Four infrared sensors look out through the white shell of a floor robot, and each needs a small dark window that also holds it. The shell is 3 mm thick with a 17 mm hole at each place. Two holes lie in the front, where the outside has a radius of 230 mm about an upright axis, and two in the back, where it is 350 mm. One part should serve all four. The sensors are plain barrels of 12.9 mm diameter and must sit close behind the pane, square to the shell. The windows get wiped and are kicked now and then, so they must not be pushed in or stand proud. At four per robot that makes 16,000 a year.

One moulding does three jobs here: pane, plug and sensor holder. It is polycarbonate with a dark tint that must let infrared pass.

The plug is 16.8 mm across at the flange and 16.73 mm at the face, which leaves a little over 0.1 mm all round in the hole, and its face follows the 230 mm radius flush with the skin. In the flatter back the face departs by only about 0.05 mm at its edge, so a second mould isn't worth having.

Face and flange are curved one way only, but the round plug goes in at any turn. Glued in a quarter turn out, a front window would sit 0.34 mm too deep and its flange would touch the shell at only two points, with gaps of up to 0.7 mm for the glue to fill. So the flange's rim has a flat at the top, 0.5 mm deep and 7 mm long, which is set level when the window is glued.

A 25 mm flange behind the shell gives the glue its area and sets the depth. Against a kick inward only the glue holds, so that joint is to be tested. It is 1.8 mm thick in the middle.

A 13 mm bore from behind leaves a pane of 1.8 mm. The barrel is glued in against the pane, so it is square to the shell without a bracket. The mould parts at the flange's rear face and opens along the bore. Straight walls would drag in the mould, so the plug, the flange's rim with its flat, and the bore have 0.5° of draft: plug and rim narrow toward the face, and the bore widens to 13.05 mm at the rear.

The part in CadQuery (millimetres):

```python
"""Round window. The origin lies on the shell's outside, in the middle of the hole; z points into the robot and y up."""

import cadquery as cq

WALL = 3
BODY_R = 230
INNER_R = BODY_R - WALL
EYE_D = 17
EYE_BORE = 13
SLOPE = 0.0087  # half a degree of draft on the moulded walls


def stud(at, way, d, length, slope=SLOPE):
    """A round post, d across at its start, that narrows by the draft (or widens, if that is negative)."""
    cone = cq.Solid.makeCone(d / 2, d / 2 - length * slope, length, cq.Vector(*at), cq.Vector(*way))
    return cq.Workplane(obj=cone)


def shell_room(r):
    """What lies within radius r of the body's axis, in the frame of a piece that sits on the shell."""
    return cq.Workplane("XZ", origin=(0, 0, BODY_R)).circle(r).extrude(50, both=True)


plug = stud((0, 0, 4), (0, 0, -1), EYE_D - 0.2, 5).intersect(shell_room(BODY_R))
flange = stud((0, 0, 4.8), (0, 0, -1), EYE_D + 8, 4.8).intersect(shell_room(INNER_R))

# the flat that shows the top
flat = (
    cq.Workplane(cq.Plane(origin=(0, (EYE_D + 8) / 2 - 0.5, 4.8), xDir=(1, 0, 0), normal=(0, 1, -SLOPE)))
    .circle(10)
    .extrude(2)
)

result = (
    plug.union(flange)
    .cut(flat)
    .cut(stud((0, 0, 1.8), (0, 0, 1), EYE_BORE, 4, -SLOPE))
)
```
